- Marks the front of a radio-controlled machine, so that the driver can tell from a distance which way it faces. It also takes the knocks that would scratch the hull, and is replaced when battered.
- Lies on the hull's flat front wall, which is black, 540 mm wide, and flat from 6 to 197 mm above its lower edge.
- Datum: the middle of that lower edge.
- Two signal lamps, 30 mm across, stand on the wall 235 mm to each side and 92 mm up. They must come out without removing the panel.
- The wall takes a closed M6 clinch nut behind each of the panel's bolt holes.
- No working load, since the wall backs it everywhere.
- Outdoors, stones and mud.
- 100 a year.

With a wall behind it, the panel needs no folds or ribs. It is one flat 3 mm S235 sheet, laser-cut and powder coated yellow against the black hull. At 518 × 167 mm it covers most of the flat wall.

A round hole with 10 mm for fingers about the lamp would reach 260 mm from the middle, past the panel's end at 259 mm, so a wedge-shaped notch opens from each end of the panel instead. It leaves nearly 10 mm round the lamp for fingers and for cleaning.

Six M6 bolts hold it: one near each corner and two on the middle line, all within 13 mm of an edge, so that the corners lie tight on the wall. The upper middle bolt sits lower, because the top edge dips by 24 mm there. Two forked slots across the panel let the black wall show through. All outside corners are rounded by 1.5 mm.

CAD program (CadQuery, mm):

```python
"""End panel. The origin is the middle of the panel's own lower edge, 16 mm above the brief's datum; y runs up, z forward from the wall."""

import cadquery as cq

SIDES = (-1, 1)
SHEET = 3
CLEAR = {3: 3.4, 4: 4.5, 5: 5.5, 6: 6.6, 8: 9, 10: 11, 12: 13.5}
PANEL_X = 259
PANEL_H = 167
PANEL_CORNER = 12
PANEL_DIP = (133, 173, 143)  # half width at the bottom and at the top, height
LAMP_H = 76
NOTCH_X, NOTCH_TIP, NOTCH_MOUTH = 200, 8, 43
FORK_H, FORK = 74, [(147.5, 15), (200, 45), (177.5, 45), (146, 26)]  # half of one forked slot, above its mirror line
PANEL_BOLTS = [(s * 246, h) for s in SIDES for h in (12, 155)] + [(0, 12), (0, 131)]

dip_low, dip_high, dip = PANEL_DIP
half = [(PANEL_X - PANEL_CORNER, 0), (PANEL_X, PANEL_CORNER), (PANEL_X, LAMP_H - NOTCH_MOUTH), (NOTCH_X, LAMP_H - NOTCH_TIP), (NOTCH_X, LAMP_H + NOTCH_TIP), (PANEL_X, LAMP_H + NOTCH_MOUTH),
        (PANEL_X, PANEL_H - PANEL_CORNER), (PANEL_X - PANEL_CORNER, PANEL_H), (dip_high, PANEL_H), (dip_low, dip)]
panel = (
    cq.Workplane("XY")
    .polyline(half + [(-x, h) for x, h in reversed(half)])
    .close()
    .extrude(SHEET)
    .edges("|Z")
    .fillet(1.5)
)
for s in SIDES:
    slot = [(x, FORK_H + s * h) for x, h in FORK] + [(-x, FORK_H + s * h) for x, h in reversed(FORK)]
    panel = panel.cut(cq.Workplane("XY").polyline(slot).close().extrude(SHEET))

result = (
    panel.faces(">Z")
    .workplane(origin=(0, 0, SHEET))
    .pushPoints(PANEL_BOLTS)
    .hole(CLEAR[6])
)
```
